This tube carries one rotor of a drone and folds about a vertical pivot at its inner end. Distances run outward from the pivot's axis.

- A root socket of 25.2 mm bore covers it from -12 to 26 mm. A 9.06 mm sleeve crosses both on the pivot's axis and must sit tight in the tube.
- A 10 mm wide saddle with a seat of 25 mm diameter holds it at 40 mm.
- The motor mount, also of 25.2 mm bore, covers it from 380 to 427 mm. Two vertical pegs, 4 mm across, enter it from above and below at 407 mm.
- The rotor's axis is at 470 mm; it lifts with up to 36 N.
- Two 3.4 mm power leads and a 1.8 mm signal lead run inside and pass the sleeve.
- No carbon fibre can be worked. 1,200 a year, used outdoors.

The neighbours set the outside at 25 mm and the length at 439 mm, so wall and material are what I choose. Bending is greatest at the saddle: 36 N × 430 mm = 15.5 N m. A 1 mm wall in 6061-T6 has a section modulus of 435 mm³, which gives 36 MPa and, with the bend between pivot and saddle counted in, about 2.8 mm of deflection at the rotor. The tube weighs about 90 g, and a thicker wall would only add mass where the rotors must lift it.

The 23 mm bore leaves 7 mm on each side of the sleeve, enough for the leads. Stock tube is sawn and drilled, then deburred so that no edge cuts the leads, and anodised black. The pivot holes are 9 mm, so the sleeve presses in by 0.06 mm. The peg holes are 4.2 mm, through both walls; they set the mount's angle on the tube.

CAD program (CadQuery, mm):

```python
"""Side arm tube."""

import cadquery as cq

ROTOR_R = 550
SIDE_PIVOT_R = 80
TUBE_D = 25
TUBE_WALL = 1
TUBE_TAIL = 12  # behind the pivot
TUBE_END = -43  # from the motor's axis
PEG_X = -63
PEG_HOLE = 4.2
GUARD_D = 9


def arm_reach(pivot_r):
    return ROTOR_R - pivot_r


pivot_r = SIDE_PIVOT_R

tube = (
    cq.Workplane("YZ")
    .workplane(offset=-TUBE_TAIL)
    .circle(TUBE_D / 2)
    .circle(TUBE_D / 2 - TUBE_WALL)
    .extrude(TUBE_TAIL + arm_reach(pivot_r) + TUBE_END)
)
guard_hole = cq.Workplane("XY").circle(GUARD_D / 2).extrude(TUBE_D, both=True)
peg_hole = (
    cq.Workplane("XY")
    .center(arm_reach(pivot_r) + PEG_X, 0)
    .circle(PEG_HOLE / 2)
    .extrude(TUBE_D, both=True)
)

result = tube.cut(guard_hole).cut(peg_hole)
```
